Design the holder for a felt that wipes and oils the edge of a guide rail. Six go on each loader, 720 a year. Four are fed with oil; two run dry and only shed chips, but I want one part for both.

Measure heights from the carriage plate and distances outward from the rail's edge. The rail's middle is at height 22. The felt lies square across the rail, held with its strip by two M4 screws at distance 8, heights 15 and 29. Oil must enter the felt's back at distance 11, height 22, from a swivel elbow with a 5 mm long M6 thread.

The 20 mm plate has two 4.5 mm holes at distances 6 and 15. M4 x 25 screws come through them from the far side. Only the felt may touch the rail. The felt drags with only a few newtons, in oil and coolant.

With so little load, the threads decide the size. The block is a 36 mm length of bright S235 flat bar, 18 x 10 mm, so it needs no milling.

The 10 mm side lies along the rail. The M6 oil port goes straight through it: the elbow's 5 mm thread screws into one face, and oil leaves the other directly into the felt. As the holes go right through, felt and elbow can change faces, so the same block suits every position. Dry ones simply get no elbow.

The 18 mm width runs from 1.5 to 19.5 mm beyond the rail's edge, which clears the rail and surrounds both fixing screws. Those enter 5 mm into threads 6.5 mm deep and stop well short of the cross holes. Steel holds so short an M4 thread better than aluminium would. The pieces are drilled and tapped in a jig, then zinc-plated.

The model, in CadQuery:

```python
"""Wiper block. Holds a felt on a rail that runs along x with its tip on y = 0; oil comes through it into the felt."""

import cadquery as cq

PITCH = {4: 0.7}
RAIL_T = 24
PLATE_GAP = 10
ROLLER_MID = PLATE_GAP + RAIL_T / 2
ROLLER_OFF = 23
WIPER_SCREWS = [(-7, -15), (7, -15)]
WIPER_BLOCK, WIPER_BLOCK_OFF, WIPER_PORT = (10, 18, 36), 10.5, 11  # its middle and its oil port lie so far beyond the rail's tip
WIPER_FIXINGS = [(0, WIPER_BLOCK_OFF - 4.5), (0, WIPER_BLOCK_OFF + 4.5)]

side = cq.Workplane("YZ", origin=(WIPER_BLOCK[0] / 2, 0, 0))
bottom = cq.Workplane("XY")

block = (
    cq.Workplane("XY")
    .box(*WIPER_BLOCK, centered=(True, True, False))
    .translate((0, WIPER_BLOCK_OFF, 0))
)
block = (
    block.copyWorkplane(side)
    .pushPoints([(ROLLER_OFF + y, ROLLER_MID + x) for x, y in WIPER_SCREWS])
    .hole(4)
)
block = block.copyWorkplane(side).pushPoints([(WIPER_PORT, ROLLER_MID)]).hole(6)
block = block.copyWorkplane(bottom).pushPoints(WIPER_FIXINGS).circle(4 / 2).cutBlind(6.5)
block = (
    block.copyWorkplane(bottom)
    .pushPoints(WIPER_FIXINGS)
    .circle(round(4 - PITCH[4], 1) / 2)
    .cutBlind(6.5 + 3 * PITCH[4])
)

result = block
```
